- Job: closes one side of a worm gearbox and carries the output shaft's bearing and oil seal there.
- Datum: outer face of the 0.5 mm shim on the housing, on the output axis; outward is positive.
- Housing: bore 134 H7, 24 mm deep; seat 176 across; six tapped M8 holes on a 152 circle.
- Bearing cup: 110 outside, 16 wide, outer face at +1.5. That face runs from 96.6 to 110 diameter.
- Seal: 76.2 x 101.6 x 9.5. Its shaft land runs from +2.5 to at least +12.5. It must be changeable from outside with the carrier in place.
- A machine bracket lies at +18.5; nothing may touch it.
- Load: 2.3 kN radial and 0.5 kN axial from the gear.
- The bearing's position sets the gear's play.
- Oil at up to 105 °C. 4,000 a year.

The bearing must sit true to the housing bore, so the cup's seat and the spigot are turned in one chucking. The spigot is 133.95 mm across and 14.5 long, with 12 mm of wall round the cup.

Grey iron is stiff and casts easily into a flange with a boss. Sand casting suits 4,000 a year; both sides are then turned and the holes drilled in a jig.

The flange is 174 mm across and 10.5 thick. A boss rises to 16.5 mm to house the seal, which leaves 2 mm to the bracket. Screw heads sit lower, on the flange.

Between cup and seal stands a 5 mm web with a 97 mm eye. Its inner side backs nearly all of the cup's face and its outer side stops the seal, which is pressed in from outside and ends 0.5 mm below the rim. Six 9 mm holes clear the M8 screws.

The model, in OpenSCAD:

```openscad
// Carrier.

$fn = 192;

PLAY = 0.05;  // comes off each spigot
SHIM = 0.5;
SEAT_Z = 66;
OUTPUT_BORE = 134;
COVER_CLEAR = 9;
CARRIER_BC = 152;
OUT_BRG = [80, 110, 20];
OUT_BRG_Z = 48;
OUT_SEAL = [76.2, 101.6, 9.5];
SEAL_SUNK = 0.5;  // seals go in from outside, up to a shoulder
CARRIER_D = 174;
CARRIER_T = 10.5;
CARRIER_H = 16.5;
CARRIER_BOSS_D = 108;
CARRIER_SPIGOT = 14.5;
CUP_FLOOR = OUT_BRG_Z + OUT_BRG[2] - SEAT_Z - SHIM;
OUT_SEAL_Z = CARRIER_H - OUT_SEAL[2] - SEAL_SUNK;
CARRIER_EYE = 97;
eps = 0.01;

function xy(p) = [p[0], p[1]];

// The point at a distance c from p on the way to q.
function toward(p, q, c) = p + (q - p) * c / norm(q - p);

// A closed outline in which each corner [r, z, c] has a chamfer of c.
function eased(points) =
    let (n = len(points))
    [for (i = [0 : n - 1])
        let (p = xy(points[i]),
             before = xy(points[(i + n - 1) % n]),
             after = xy(points[(i + 1) % n]),
             c = points[i][2])
        each len(points[i]) > 2 ? [toward(p, before, c), toward(p, after, c)] : [p]];

// A body of revolution about z, with chamfers.
module turned(points) {
    rotate_extrude()
        polygon(eased(points));
}

module ring_of(circle, count, start = 0) {
    for (k = [0 : count - 1])
        rotate([0, 0, start + 360 * k / count])
            translate([circle / 2, 0, 0])
                children();
}

CARRIER = [
    [OUT_BRG[1] / 2, -CARRIER_SPIGOT, 1],
    [(OUTPUT_BORE - PLAY) / 2, -CARRIER_SPIGOT, 1],
    [(OUTPUT_BORE - PLAY) / 2, 0],
    [CARRIER_D / 2, 0, 0.5],
    [CARRIER_D / 2, CARRIER_T, 1],
    [CARRIER_BOSS_D / 2 + 5, CARRIER_T],
    [CARRIER_BOSS_D / 2, CARRIER_H],
    [OUT_SEAL[1] / 2, CARRIER_H, 0.8],
    [OUT_SEAL[1] / 2, OUT_SEAL_Z],
    [CARRIER_EYE / 2, OUT_SEAL_Z],
    [CARRIER_EYE / 2, CUP_FLOOR],
    [OUT_BRG[1] / 2, CUP_FLOOR]
];

module carrier() {
    difference() {
        turned(CARRIER);
        ring_of(CARRIER_BC, 6, 30)
            translate([0, 0, -eps])
                cylinder(d = COVER_CLEAR, h = CARRIER_T + 2 * eps);
    }
}

carrier();
```
